The safety valve in our jack is a 3 mm ball held by a spring. I need the replaceable seat that it closes on.

The seat goes into the ductile iron housing. Measured from the bottom of its bore, there is an M10 x 1 thread from 1.7 mm up, and the bore widens at 10 mm. A 5.5 mm feed hole enters through the bottom. A copper ring, 5.5 x 8 x 1 mm, lies there and must seal.

The valve opens at 77 MPa, and the spring pushes the ball with 242 N. A 4 mm nose on the ball's holder comes in from the open end behind the ball, and spilled oil must get out past it. The ball hammers on the seat whenever the valve spills. The seat is fitted from the open end, down a deep bore, with a standard key. Quantity is 3,000 a year.

Opening at 77 MPa against 242 N needs 3.14 mm², so the seat hole is 2 mm. Its edge takes the ball's blows, which calls for something harder than the housing. I turn it from quenched and tempered 42CrMo4.

The insert is 8.5 mm long. With the copper ring it stands 9.5 mm from the bottom, just inside the widening. Its front end is reduced to 8.4 mm, so that it passes the end of the tapped thread and presses flat on the ring.

If oil reached the ring's full 8 mm, it would push back with 3.9 kN. About 6 mm of full thread carries that.

A 5 mm hexagon serves for the key and also gives oil a way past the 4 mm nose. It is 3.5 mm deep, while the 5.1 mm drilling under it goes to 4 mm before its cone begins. The key therefore stops on the hexagon's step and cannot mark the seat.

The part in build123d (millimetres):

```python
"""Overload seat. z = 0 is its front face, which lies on the copper ring, 1 mm above the bottom of the bore; +z points to the open end."""

from math import radians, tan
from build123d import *

RELIEF_SEAT = 2
INSERT_THREAD = 10
INSERT_L = 8.5
INSERT_KEY = 5
INSERT_DRILL = 5.1
INSERT_SOCKET = 4
INSERT_OUTSIDE = [(8.4, 0), (8.4, 1.5), (INSERT_THREAD, 2.3), (INSERT_THREAD, INSERT_L)]
POINT = tan(radians(31)) / 2  # length of a 118 degree drill point per mm of diameter


def turned(*sections):
    """A body of revolution about z from half sections of (diameter, height)."""
    with BuildPart() as body:
        with BuildSketch(Plane.XZ):
            with BuildLine():
                Polyline([(d / 2, z) for section in sections for d, z in section], close=True)
            make_face()
        revolve(axis=Axis.Z)
    return body.part


def drill(at, along, d, depth, point=True):
    hole = turned([(0, -2), (d, -2), (d, depth), (0, depth + POINT * d * point)])
    add(Plane(at, z_dir=along) * hole, mode=Mode.SUBTRACT)


with BuildPart() as seat:
    add(turned(INSERT_OUTSIDE, [(RELIEF_SEAT, INSERT_L), (RELIEF_SEAT, 0)]))
    drill((0, 0, INSERT_L), (0, 0, -1), INSERT_DRILL, INSERT_SOCKET)
    with BuildSketch(Plane.XY.offset(INSERT_L)):
        RegularPolygon(INSERT_KEY / 2, 6, major_radius=False)
    extrude(amount=0.5 - INSERT_SOCKET, mode=Mode.SUBTRACT)

result = seat.part
```
